Every motor of a racing quadcopter needs a shaft that carries its rotor and propeller; at 1,000 craft a year that makes 4,000. Heights are from the lower bearing's underside.

- Bearings: two 684, 4 mm bore, at 0 to 4 mm and 9 to 13 mm. The rotor must draw out for repair.
- A wave spring, 4.3 × 5.5 mm, sits on the upper inner ring and works at 0.8 mm high.
- Rotor bell: 5.00 mm bore from 16 to 21.5 mm, fixed to the shaft for good.
- Propeller: 5 mm bore, hub 6.5 to 8 mm high, seated at 21.5 mm. An M3 screw from above clamps it; its tip reaches down to 21 mm. The clamping washer enters the hub by 0.6 mm.
- Below, an M2 × 5 screw with a 1 mm washer holds the lower inner ring.
- Load: 11 N upward, 25,000 rpm, outdoors.

The fits decide this shaft: it slides in the bearings, grips the bell and lets the propeller slip on. Stainless 420 can be hardened and ground to hold all three, and resists damp grass.

The journal is 3.995 mm, a push fit that allows the rotor out. A 7 mm collar from 13.8 to 16 mm presses the spring below and stops the bell above. The bell's seat is 5.025 mm, a 0.025 mm press. Just short of the propeller's seat it drops to 4.97 mm, so hubs slide on.

The top ends at 27 mm, 5.5 mm above the seat. That leaves the shortest hub 1 mm for the washer's 0.6 mm nose.

The M3 thread is 7.5 mm deep and ends below the screw's lowest reach. The M2 thread below is 5 mm deep for 4 mm of screw. Both leave about 1 mm of wall.

CAD program (CadQuery, mm):

```python
"""Shaft. z = 0 lies 0.5 mm below the lower bearing's underside, so heights here are 0.5 mm more than in the brief."""

import math
import cadquery as cq

TUBE_Z = 13.5
BEARING_BORE = 4
BEARING_W = 4
JOURNAL_D = BEARING_BORE - 0.005
BEARING_Z = (0.5, TUBE_Z - BEARING_W)
SHAFT_END = BEARING_Z[0]  # the retainer seats on the shaft, so its screw never loads the balls
WAVE_FITTED = 0.8
PROP_Z = 22
RECESS_Z = 16.5
SHAFT_PRESS = 5.025
SHAFT_PILOT = 4.97
SHAFT_TOP = 27.5
COLLAR_D, COLLAR_Z = 7, TUBE_Z + WAVE_FITTED
SHAFT_M3, SHAFT_M2 = (7.5, 9.5), (5, 6.5)  # depth of thread and of drill
EDGE = 0.3


def section(points):
    """The half section (radius, height) of a round piece."""
    return cq.Workplane("XZ").polyline(points).close()


def tapped_hole(d, pitch, thread, drill):
    """A blind tapped hole that runs down from z = 0, with the drill's point."""
    core = (d - pitch) / 2
    return section([(0, 0), (d / 2, 0), (d / 2, -thread), (core, -thread), (core, -drill),
                    (0, -drill - core * math.tan(math.radians(31)))]).revolve(360, (0, 0), (0, 1))


end, journal, pilot = SHAFT_END, JOURNAL_D / 2, SHAFT_PILOT / 2
top_hole, end_hole = tapped_hole(3, 0.5, *SHAFT_M3), tapped_hole(2, 0.4, *SHAFT_M2)
shaft = section([(0, end), (journal - EDGE, end), (journal, end + EDGE), (journal, COLLAR_Z), (COLLAR_D / 2, COLLAR_Z),
                 (COLLAR_D / 2, RECESS_Z), (SHAFT_PRESS / 2, RECESS_Z), (SHAFT_PRESS / 2, PROP_Z - 1), (pilot, PROP_Z - 0.5),
                 (pilot, SHAFT_TOP - EDGE), (pilot - EDGE, SHAFT_TOP), (0, SHAFT_TOP)]).revolve(360, (0, 0), (0, 1))

result = (
    shaft
    .cut(top_hole.translate((0, 0, SHAFT_TOP)))
    .cut(end_hole.rotate((0, 0, 0), (1, 0, 0), 180).translate((0, 0, end)))
)
```
